Grippers bolt to this part, and it bolts to the output of a palletizing robot's last gearbox. Its lower face must offer ISO 9409-1-125-6-M10: 125 mm circle, six M10, 10 mm pin, 80 mm centring bore.

The gearbox above has a 50 mm pilot, 5 mm high, five M12 threads on a 104 mm circle at 60° steps with the place at 0° left out, and a 10 mm clocking pin at 0°, 48 mm from the axis. An oil drain plug, 17 mm across, sits in the pilot's centre and must be reached with the gripper off.

For calibration an 8 mm gauge has to stick in the rim, 9 mm below the gearbox face, at −90°. Peak torque is 800 N m, payload 110 kg. Grippers are changed often, in wet and dust. 1,500 a year.

Threads that see many gripper changes want steel, so this is a disc of 42CrMo4, turned, drilled and blackened, 160 mm across and 29.5 mm thick. Blackening alone doesn't keep rust off in the wet: every surface that the gearbox doesn't cover, holes, threads and screw recesses included, must be oiled when the disc is fitted and at each gripper change.

The thickness holds M10 threads 16 mm deep and sinks the M12 heads 13 mm, which puts them 1 mm below the tool face and leaves 16.5 mm under them. Five M12 screws of class 12.9 hold 5 · 61 kN · 0.15 · 0.052 m = 2.4 kN m by friction, three times the peak. The M10 threads sit 30° off the standard pin, midway between the screws.

The tool's pin hole and the clocking hole lie on one line from the axis and are reamed in one set-up, so the gripper's angle follows the gearbox. A 40 mm hole through the middle gives access to the drain plug. The gauge hole is 8 mm, drilled 9 mm into the rim.

The model, in build123d:

```python
"""Tool flange. z points up from the tool face at z = 0; the gearbox face is at z = 29.5."""

from collections import namedtuple
from math import cos, radians, sin
from build123d import *

STOCK = 3  # a seat's cutter reaches 1 mm more than this outside the face
LEAD_IN = 0.8
HOLE_BREAK = 0.4
PITCH = {3: 0.5, 4: 0.7, 5: 0.8, 6: 1, 8: 1.25, 10: 1.5, 12: 1.75, 16: 2, 24: 3}
CLEARANCE = {3: 3.4, 4: 4.5, 5: 5.5, 6: 6.6, 8: 9, 10: 11, 12: 13.5, 16: 17.5, 24: 28}
DOWEL = (10, 30)
GAUGE = 8  # diameter of the calibration gauge that sticks in the rim
PILOT_HIGH = 5
TOOL_FLANGE_D, TOOL_CIRCLE, TOOL_BORE, TOOL_PIN, TOOL_THICK = 160, 125, 80, 10, 29.5  # ISO 9409-1-125-6-M10
TOOL_SCREW_R, TOOL_PILOT, TOOL_SCREW_SUNK, TOOL_DOWEL_R = 52, 50, 13, 48
Seat = namedtuple("Seat", "at d depth cored lead", defaults=[LEAD_IN])  # a milled round: z of `at` points out of the metal; without depth, a faced boss
Drilling = namedtuple("Drilling", "at d depth tap tap_depth pitch flat lead", defaults=(0, 0, 0, False, 0))
Step = namedtuple("Step", "d end pitch ground", defaults=(0, False))  # one diameter of a shaft
FLIP = Rot(180, 0, 0)


def polar(r, angle):
    return r * cos(radians(angle)), r * sin(radians(angle))


def around(r, angles, z=0):
    return [Pos(*polar(r, a), z) for a in angles]


def evenly(count, first=0):
    return [first + 360 * k / count for k in range(count)]


def disc(d, z0, z1):
    return Solid.make_cylinder(d / 2, z1 - z0, Plane.XY.offset(z0))


def outline(corners):
    """A face through corners (x, y) or (x, y, radius)."""
    clockwise = sum(a[0] * b[1] - a[1] * b[0] for a, b in zip(corners, [*corners[1:], corners[0]])) < 0
    with BuildSketch() as sketch:
        Polygon(*[c[:2] for c in (corners[::-1] if clockwise else corners)], align=None)
        for x, y, r in [c for c in corners if c[2:] and c[2]]:
            fillet(sketch.vertices().sort_by_distance((x, y, 0))[0], r)
    return sketch.face()


def turned(profile):
    """A solid of revolution about z through (r, z) or (r, z, radius)."""
    return Solid.revolve(Plane.XZ * outline(profile), 360, Axis.Z)


def tapped(at, size, depth, pitch=None):
    pitch = pitch or PITCH[size]
    return Drilling(at, round(size - pitch + 0.01, 1), depth + 3 * pitch, size, depth, pitch)


def seat_cutter(seat):
    r, over = seat.d / 2, STOCK + 1
    if not seat.depth:
        return seat.at * disc(seat.d, 0, 40)
    return seat.at * turned([(0, -seat.depth), (r, -seat.depth), (r, -seat.lead), (r + seat.lead, 0), (r + seat.lead, over), (0, over)])


def drill_cutter(hole):
    r, wide = hole.d / 2, (hole.tap or hole.d) / 2
    thread_end = [(r, -hole.tap_depth), (wide, -hole.tap_depth)] if hole.tap else []
    mouth = [(wide, -hole.lead), (wide + hole.lead, 0)] if hole.lead else []
    return hole.at * turned([(0, -hole.depth - (0 if hole.flat else 0.6 * r)), (r, -hole.depth), *thread_end, *mouth, (wide + hole.lead, 4), (0, 4)])


def cut(*bodies):
    """Takes the bodies off the piece that is being built, one after the other."""
    for body in bodies:
        add(body, mode=Mode.SUBTRACT)


def mill(seats):
    cut(*map(seat_cutter, seats))


def drill(holes):
    add([drill_cutter(hole) for hole in holes], mode=Mode.SUBTRACT)


def shaft_profile(start, steps, stock=0):
    """(r, z) along a stepped shaft; every free edge has its lead-in. `stock` is left on the seats until they are ground."""
    points = []
    for before, step, after in zip([Step(0, start), *steps], steps, [*steps[1:], Step(0, 0)]):
        r, lead = step.d / 2 + stock * step.ground, max(LEAD_IN, 0.7 * step.pitch) + stock * step.ground
        points += [(r - lead, before.end), (r, before.end + lead)] if step.d - before.d > 4 else [(r, before.end)]
        points += [(r, step.end - lead), (r - lead, step.end)] if step.d - after.d > 4 else [(r, step.end)]
    return points


def shaft(start, steps):
    return turned([(0, start), *shaft_profile(start, steps), (0, steps[-1].end)])


TOOL_DOWEL = Pos(TOOL_DOWEL_R, 0)
OUTWARD = Rot(0, 90, 0)  # turns z onto x
POINTER_ANGLE = -90
TOOL_SCREW_ANGLES = evenly(6)[1:]  # five of six, so that it fits one way
TOOL_FLANGE = (0, [Step(TOOL_FLANGE_D, TOOL_THICK)])
TOOL_FLANGE_SEATS = [Seat(FLIP, TOOL_BORE, 8, 0), Seat(Pos(0, 0, TOOL_THICK), TOOL_PILOT, PILOT_HIGH + 1, 0)]
TOOL_CENTRE_HOLE = 40
TOOL_FLANGE_HOLES = [*[tapped(FLIP * at, 10, 16)._replace(lead=HOLE_BREAK) for at in around(TOOL_CIRCLE / 2, evenly(6, 30))],
                     *[Drilling(FLIP * at, CLEARANCE[12], TOOL_THICK + 1) for at in around(TOOL_SCREW_R, TOOL_SCREW_ANGLES)],
                     *[Drilling(FLIP * at, 20, TOOL_SCREW_SUNK, flat=True, lead=HOLE_BREAK) for at in around(TOOL_SCREW_R, TOOL_SCREW_ANGLES)]]
TOOL_PIN_HOLES = [Drilling(FLIP * at, d, TOOL_THICK + 2, lead=HOLE_BREAK) for at, d in ((Pos(TOOL_CIRCLE / 2, 0), TOOL_PIN), (TOOL_DOWEL, DOWEL[0]))]  # reamed in one set-up
TOOL_GAUGE_HOLE = Drilling(Rot(0, 0, POINTER_ANGLE) * Pos(TOOL_FLANGE_D / 2, 0, TOOL_THICK - 9) * OUTWARD, GAUGE, 9)

with BuildPart() as flange:
    add(shaft(*TOOL_FLANGE))
    Hole(TOOL_CENTRE_HOLE / 2)
    mill(TOOL_FLANGE_SEATS)
    chamfer(flange.edges().filter_by(GeomType.CIRCLE).group_by(SortBy.RADIUS)[0], LEAD_IN)
    drill([*TOOL_FLANGE_HOLES, *TOOL_PIN_HOLES, TOOL_GAUGE_HOLE])

result = flange.part
```
